Under each drone motor is a shallow box with a speed controller inside. This part closes the box while letting heat out.

- Datum: motor axis, x outwards along the arm, mm.
- The box is 46 wide, from x = −47 to a curved nose at x = 41. The curve starts at x = 32.5. The rear corners are cut off by 3 along x and 5 across.
- M3 threads in the box at (−42.5, ±19) and (30, ±19).
- The controller's square-cornered cooling face, 28 × 26, centred at (7, −4.5), stays open to the air.
- Three 4.5 wires leave side by side near (−36, 11).
- It must fit either face up; controller and wires then lie mirrored about x.
- Airflow from the propeller, damp and dust.
- 600 a year.

Nothing loads this cover but air and handling, so it is a flat 2 mm plate of phenolic laminate. The material also insulates, which matters this close to live wires. Routing cuts outline and openings in one clamping. A second, with the plate turned over, rounds the port's other rim.

The outline follows the box. Outline and screw holes are symmetrical about the arm's axis, so the plate fits with either face up.

A 29 × 27 mm window leaves 0.5 mm round the controller's cooling face. A round cutter cannot make square corners, so each corner has a 2.2 mm relief. The wires leave through a 17 × 10.5 mm port with 4 mm corner radii. The wires bend over the port's rims, and square rims could chafe through the insulation as the arm shakes. The rims on both faces are therefore rounded by 0.5 mm, since either face may lie outward. At the port's rear the box's own aluminium rim reaches up to 0.7 mm into the opening. The box's designer is asked to round that rim by 0.5 mm too, on both sides of the arm.

Eight slots, each 21 × 2.5 mm, vent the rest of the bay. The nose has a row of five holes, from 4.5 mm in the middle down to 2.5 mm at the sides. Four 3.2 mm holes take the screws.

The model, in CadQuery:

```python
"""Holed cover."""

import cadquery as cq

M3_CLEAR = 3.2
PLATE_T = 2
BOX_REAR = -47
BOX_SHOULDER = 32.5
BOX_NOSE = 41
BOX_W = 46
BOX_BEVEL, BOX_ROUND = (3, 5), 2
COVER_X, COVER_Y = (-42.5, 30), 19
COVER_T, COVER_SLOT_W, COVER_EAR = PLATE_T, 2.5, 2.2
COVER_WINDOW_AT, COVER_WINDOW = (7, -4.5), (29, 27)
COVER_PORT_AT, COVER_PORT = (-36, 11), (17, 10.5, 4)
PORT_RIM = 0.5  # rounding of the port's rims, over which the wires bend
COVER_SLOTS = [  # x, y, length, direction
    (-34, 1.5, 21, 0), (-34, -4, 21, 0), (-34, -9.5, 21, 0), (-26.5, -15.5, 21, 0), (-11.5, 15.5, 21, 0), (13, 15.5, 21, 0),
    (-19, 0, 21, 90), (-13, 0, 21, 90)]
NOSE_X, NOSE_HOLES = 31.5, [(0, 4.5), (6, 3.5), (11, 2.5)]  # distance from the middle, diameter
COVER_SCREWS = [(x, side * COVER_Y) for x in COVER_X for side in (-1, 1)]


def box_plate():
    y, (back, side) = BOX_W / 2, BOX_BEVEL
    return (
        cq.Workplane("XY")
        .polyline([(BOX_SHOULDER, y), (BOX_REAR + back, y), (BOX_REAR, y - side), (BOX_REAR, side - y), (BOX_REAR + back, -y), (BOX_SHOULDER, -y)])
        .threePointArc((BOX_NOSE, 0), (BOX_SHOULDER, y))
        .close()
        .extrude(COVER_T)
        .edges("|Z")
        .filter(lambda e: e.Center().x > BOX_REAR + back / 2)
        .fillet(BOX_ROUND)
    )


def cover_window():
    """The controller's cooling window, with a relief in each corner."""
    x, y, r = COVER_WINDOW[0] / 2, COVER_WINDOW[1] / 2, COVER_EAR / 2
    return (
        cq.Workplane("XY", origin=(*COVER_WINDOW_AT, 0))
        .moveTo(-x, -y)
        .lineTo(-x, y)
        .threePointArc((r - x, y + r), (2 * r - x, y))
        .lineTo(x - 2 * r, y)
        .threePointArc((x - r, y + r), (x, y))
        .lineTo(x, -y)
        .threePointArc((x - r, -y - r), (x - 2 * r, -y))
        .lineTo(2 * r - x, -y)
        .threePointArc((r - x, -y - r), (-x, -y))
        .close()
        .extrude(COVER_T)
    )


def cover_port():
    """The port for the motor's wires."""
    length, width, corner = COVER_PORT
    return (
        cq.Workplane("XY", origin=(*COVER_PORT_AT, 0))
        .rect(length, width)
        .extrude(COVER_T)
        .edges("|Z")
        .fillet(corner)
    )


cover = box_plate()
for x, y, length, way in COVER_SLOTS:
    cover = cover.cut(cq.Workplane("XY", origin=(x, y, 0)).slot2D(length, COVER_SLOT_W, way).extrude(COVER_T))
for y, d in NOSE_HOLES:
    cover = cover.cut(cq.Workplane("XY").pushPoints(sorted({(NOSE_X, -y), (NOSE_X, y)})).circle(d / 2).extrude(COVER_T))
cover = (
    cover.cut(cover_window())
    .cut(cover_port())
    .cut(cq.Workplane("XY").pushPoints(COVER_SCREWS).circle(M3_CLEAR / 2).extrude(COVER_T))
)

# Both faces' rims of the port, since either face may lie outward
(x, y), (length, width, _) = COVER_PORT_AT, COVER_PORT
cover = (
    cover.faces("<Z or >Z")
    .edges(cq.selectors.BoxSelector(
        (x - length / 2 - PORT_RIM, y - width / 2 - PORT_RIM, -1),
        (x + length / 2 + PORT_RIM, y + width / 2 + PORT_RIM, COVER_T + 1)))
    .fillet(PORT_RIM)
)

result = cover
```
